In a pipette's volume counter, the units and tens drums each show ten figures at a front window, and each must step a tenth of a turn whenever the drum below completes a turn, then stay put. The drum turns freely on an 8 mm steel screw that rotates and slides through it, in a cage 15.4 mm wide where drums stack at 5.4 mm pitch. Nylon carry pinions turn 9.8 mm from the screw's axis, with eight teeth 0.85 mm wide that reach a radius of 3.4 mm: measured from the drum's lower face, the driving pinion's teeth end at 0.9 mm, and the driven pinion has four teeth starting at 3.3 mm and the four between them at 4.7 mm; only friction loads the drum, it runs dry, and 40,000 are needed a year.

Each carry moves a pinion by two teeth, so twenty teeth round the drum's foot turn it 2/20, the tenth asked for. Two teeth on top, 18° apart, pass the carry on.

Between carries the drum must block the next pinion. Its 15 mm rim does this: two of the pinion's long teeth straddle it with about 0.05 mm to spare. A notch in the rim, between the two top teeth, lets a long tooth through during the carry. The 12.4 mm hub stays 0.2 mm clear of the pinion's tips.

The bore is 8.2 mm, opening to 8.3 mm, so the screw turns without dragging the drum. A height of 5.35 mm leaves 0.05 mm between drums.

It is moulded in acetal, which runs dry on steel and nylon. The rim is smooth, and the notch is open at the top. Everything therefore draws along the axis, without slides.

Ten black figures, 2 mm high, are printed on the rim, as moulded ones would need slides. The rim is plasma-treated first, because ink holds poorly on plain acetal. The figures stand between 1.1 and 3.3 mm from the drum's lower face. Higher up, the next pinion's long teeth slide on the rim and would wear them off. Ticks alone couldn't be read, and ticks 0.9 mm high below the figures would leave them only 1.3 mm, so the drum has none.

The pinions stand behind the screw, opposite the window. The 9 and the 0 therefore go either side of the point opposite the notch, so that the carry comes between them. Seen from above, the figures rise clockwise.

The part in CadQuery (millimetres):

```python
"""Digit ring."""

import cadquery as cq

RING_R = 7.5
RING_ROOT = 6.2
RING_PITCH = 5.4
CARRIED = 18


def teeth(z, height, tip, width, count, start=0, span=360):
    """Round-tipped counter teeth."""
    return (
        cq.Workplane("XY", origin=(0, 0, z))
        .polarArray(tip - 1.2, start, span / count, count, fill=False)
        .slot2D(2.4, width)
        .extrude(height)
    )


ring = (
    cq.Workplane("XZ")
    .polyline([
        (4.1, 0),
        (RING_ROOT, 0),
        (RING_ROOT, 1.1),
        (RING_R, 1.1),
        (RING_R, 4.3),
        (RING_ROOT, 4.3),
        (RING_ROOT, RING_PITCH - 0.05),
        (4.15, RING_PITCH - 0.05),
    ])
    .close()
    .revolve(360, (0, 0, 0), (0, 1, 0))
)
ring = ring.union(teeth(0, 1.1, RING_R - 0.02, 1, 20, 9))
ring = ring.union(teeth(4.3, 0.9, RING_R - 0.02, 1, 2, CARRIED - 9, 36))

# A notch between the two upper teeth, widening outward
notch = (
    cq.Workplane("YZ", origin=(RING_ROOT + 0.02, 0, 4.55))
    .rect(1, 2.9)
    .workplane(offset=RING_R - RING_ROOT + 0.08)
    .rect(1.44, 2.9)
    .loft(ruled=True)
    .rotate((0, 0, 0), (0, 0, 1), CARRIED)
)
# The rim is left smooth for ten printed figures, between z = 1.1 and 3.3
result = ring.cut(notch)
```
